The outer poles of our switch need a terminal that joins a cable lug to the moving blades. It carries 250 A continuously and 8 kA for 1 s.

Take the shaft axis and the pole's centre plane as datums. Two blades, 14 mm wide with tips at 28 mm radius, close on the terminal's faces, which must be 3 mm apart and centred on the plane. When open, the blades stand only 2.2 mm apart. They arrive and leave edgewise. A drum of 14 mm radius turns below.

Housing halves clamp the terminal up to 43 mm from the axis and can hold it by pockets up to 33 mm wide, between 31 and 39 mm. A 6 mm tube crosses it at 35 mm. Outside, an M10 lug 25 mm wide bolts to a face whose plate centre is 4 mm to one side of the pole plane; the bolt is tightened to 40 N·m. Stay within 95 mm of the axis. Yearly need: 80,000.

Copper ETP, 3 mm thick, fills the blades' grip exactly and gives a 25 mm palm 75 mm², or 3.3 A/mm² at 250 A. It is stamped, bevelled on the contact edge and silvered.

The contact end starts 19 mm from the axis, clear of the drum, and overlaps the blade tips by 9 mm. Its edge slants by 30° at both sides, and each slant is bevelled over 4 mm to leave 1 mm of thickness. That enters the 2.2 mm space between the blades and spreads them.

Ears 32.5 mm wide sit in the housing pockets and locate the terminal. They can't take the lug bolt's 40 N·m: across 30 mm that is 1.3 kN on each ear's shoulder of 2.25 × 3 mm, or 196 MPa, more than the housing's moulded BMC safely bears. A second spanner must hold the bolt's head while the nut is tightened. A 6.5 mm hole clears the tube. Beyond the housing the bar steps 4 mm sideways at 35°, with an inside radius of one thickness. The step ends before 54 mm, so the lug has a flat palm round its 10.5 mm hole at 69.5 mm.

The model, in OpenSCAD:

```openscad
// Cranked terminal. x counts from the shaft axis; the pole's centre plane is z = BAR_T / 2.

$fn = 96;
eps = 0.01;

CASE_H = 86;
TIE_AT = 35;
BAR_W = 25;
BAR_T = 3;
BAR_HOLE = 10.5;
BAR_REACH = 82;
CONTACT_AT = 19;
CONTACT_W = 28;
EAR_W = 32.5;
EAR_L = 8;
TUBE_HOLE = 6.5;
NOSE_W = 18;
NOSE_ANGLE = 30;  // the blades meet a slanted edge, and leave it last
BEVEL_L = 4;
BEVEL_T = 1;
JOGGLE = 4;
JOGGLE_AT = 45;
JOGGLE_ANGLE = 35;
JOGGLE_R = 3;
BAR_HOLE_AT = BAR_REACH - BAR_W / 2;

function unit(v) = v / norm(v);
function polar(radius, angle) = radius * [cos(angle), sin(angle)];

// The arc that rounds the corner at p, between its neighbours.
function rounded(before, p, after, radius) =
    let (
        u = unit(before - p),
        v = unit(after - p),
        angle = acos(u * v),
        centre = p + unit(u + v) * radius / sin(angle / 2),
        first = p + u * radius / tan(angle / 2) - centre,
        start = atan2(first[1], first[0]),
        sweep = -sign(cross(u, v)) * (180 - angle),
        steps = ceil($fn * abs(sweep) / 360)
    )
    [for (i = [0:steps]) centre + polar(radius, start + sweep * i / steps)];

// A polygon of [x, y] or [x, y, corner radius].
module outline(corners) {
    n = len(corners);
    xy = [for (c = corners) [c[0], c[1]]];
    polygon([
        for (i = [0:n - 1])
            each len(corners[i]) == 3
                ? rounded(xy[(i + n - 1) % n], xy[i], xy[(i + 1) % n], corners[i][2])
                : [xy[i]]
    ]);
}

module terminal_outline() {
    side = CONTACT_W / 2;
    ear = EAR_W / 2;
    low = TIE_AT - EAR_L / 2;
    high = TIE_AT + EAR_L / 2;
    for (way = [0, 1])
        mirror([0, way])
            outline([
                [CONTACT_AT, 0],
                [BAR_REACH, 0],
                [BAR_REACH, BAR_W / 2, 1.5],
                [JOGGLE_AT - 0.5, BAR_W / 2, 1],
                [CASE_H / 2, side, 1],
                [high, side, 0.8],
                [high, ear, 0.8],
                [low, ear, 0.8],
                [low, side, 0.8],
                // the ends of the slanted edge
                [CONTACT_AT + (CONTACT_W - NOSE_W) / 2 * tan(NOSE_ANGLE), side, 1.5],
                [CONTACT_AT, NOSE_W / 2, 1.5]
            ]);
}

module side_profile() {
    half = tan(JOGGLE_ANGLE / 2);
    run = JOGGLE / tan(JOGGLE_ANGLE);
    inner = JOGGLE_R;
    outer = JOGGLE_R + BAR_T;
    outline([
        [0, 0],
        [JOGGLE_AT + outer * half, 0, outer],
        [JOGGLE_AT + outer * half + run, JOGGLE, inner],
        [BAR_REACH + eps, JOGGLE],
        [BAR_REACH + eps, JOGGLE + BAR_T],
        [JOGGLE_AT + inner * half + run, JOGGLE + BAR_T, outer],
        [JOGGLE_AT + inner * half, BAR_T, inner],
        [0, BAR_T]
    ]);
}

// Wedges that bevel both faces of a slanted edge.
module bevel(way) {
    translate([CONTACT_AT, way * NOSE_W / 2, BAR_T / 2])
        rotate([90, 0, -way * NOSE_ANGLE])
            linear_extrude(2 * CONTACT_W, center = true)
                for (face = [0, 1])
                    mirror([0, face])
                        polygon([
                            [-eps * BEVEL_L, BAR_T / 2 - (1 + eps) * BEVEL_T],
                            [(1 + eps) * BEVEL_L, BAR_T / 2 + eps * BEVEL_T],
                            [-eps * BEVEL_L, BAR_T / 2 + eps * BEVEL_T]
                        ]);
}

module hole(x, diameter) {
    translate([x, 0, -eps])
        cylinder(d = diameter, h = JOGGLE + BAR_T + 2 * eps);
}

difference() {
    intersection() {
        rotate([90, 0, 0])
            linear_extrude(2 * EAR_W, center = true)
                side_profile();
        linear_extrude(2 * BAR_W, center = true)
            terminal_outline();
    }
    for (way = [-1, 1])
        bevel(way);
    hole(BAR_HOLE_AT, BAR_HOLE);
    hole(TIE_AT, TUBE_HOLE);
}
```
